- The tail of a sander's idler arm. It rocks on a cross pin inside a steel channel, so that a screw can tilt the idler 2 degrees each way.
- Datum: the axis of the pin, 4 mm in diameter and 28 mm long. The pin turns in the channel's sides and must stay fixed in this part.
- Channel: 23 mm wide inside, its web 6.5 mm above the datum.
- Arm: steel, 22 mm wide and 5 mm thick, joined 15 mm ahead of the datum and centred on its height.
- Adjusting screw: M8, flat end, 13 mm behind the datum. It stands 4 mm above the datum when the arm is level.
- Return spring: 6.2 mm outside, 8 mm long as fitted, 7.5 mm ahead of the datum, pressing on the web.
- A fixed plate comes within 22 mm behind the datum.
- Load: 9.8 N m about the pin, pressing the tail on the screw.
- 4,000 a year.

The screw's end fixes the top face 4 mm above the pin, so with the pin central the block is 8 mm thick. At 22 mm wide it has 0.5 mm of play on each side in the channel. It runs from the arm's end to 18 mm behind the pin, which puts metal under the whole screw tip and stays 4 mm clear of the fixed plate.

Only 2.5 mm is left between block and web, and the spring needs 8 mm. It therefore sits in a pocket 6.5 mm wide and 5.5 mm deep, which also keeps it in place. Counting only the metal beside the pocket, 15.5 x 8 mm, the 9.8 N m gives about 60 MPa.

S355 is ample and welds to the arm. The block is sawn from bright flat bar, so only the pocket is milled. The pin hole is reamed 0.02 mm under size after welding, so that heat can't spoil its grip.

The model, in OpenSCAD:

```openscad
// Hinge block. The arm's welded tail, with the hinge pin's hole and the tracking spring's pocket.
// The origin isn't on the datum: the pin's axis runs along y through HINGE, x points ahead and z up to the web.

$fn = 96;

PLATE_T = 5;
ARM_W = 22;
ARM_Y = -7.5;
ARM_ROOT = 66;
HINGE = [51, ARM_Y, -PLATE_T / 2];
HINGE_PIN = [4, 28];
BLOCK_L = 33;
BLOCK_T = 8;
TRACK_SPRING_X = 58.5;
TRACK_POCKET = [6.5, 5.5];
BLOCK_FACE = HINGE[2] + BLOCK_T / 2;
HINGE_TIGHT = HINGE_PIN[0] - 0.02;
eps = 0.01;

module hinge_block() {
    difference() {
        translate([ARM_ROOT - BLOCK_L / 2, HINGE[1], HINGE[2]])
            cube([BLOCK_L, ARM_W, BLOCK_T], center = true);

        translate(HINGE)
            rotate([90, 0, 0])
                cylinder(d = HINGE_TIGHT, h = ARM_W + 2 * eps, center = true);

        translate([TRACK_SPRING_X, ARM_Y, BLOCK_FACE - TRACK_POCKET[1]])
            cylinder(d = TRACK_POCKET[0], h = TRACK_POCKET[1] + eps);
    }
}

hinge_block();
```
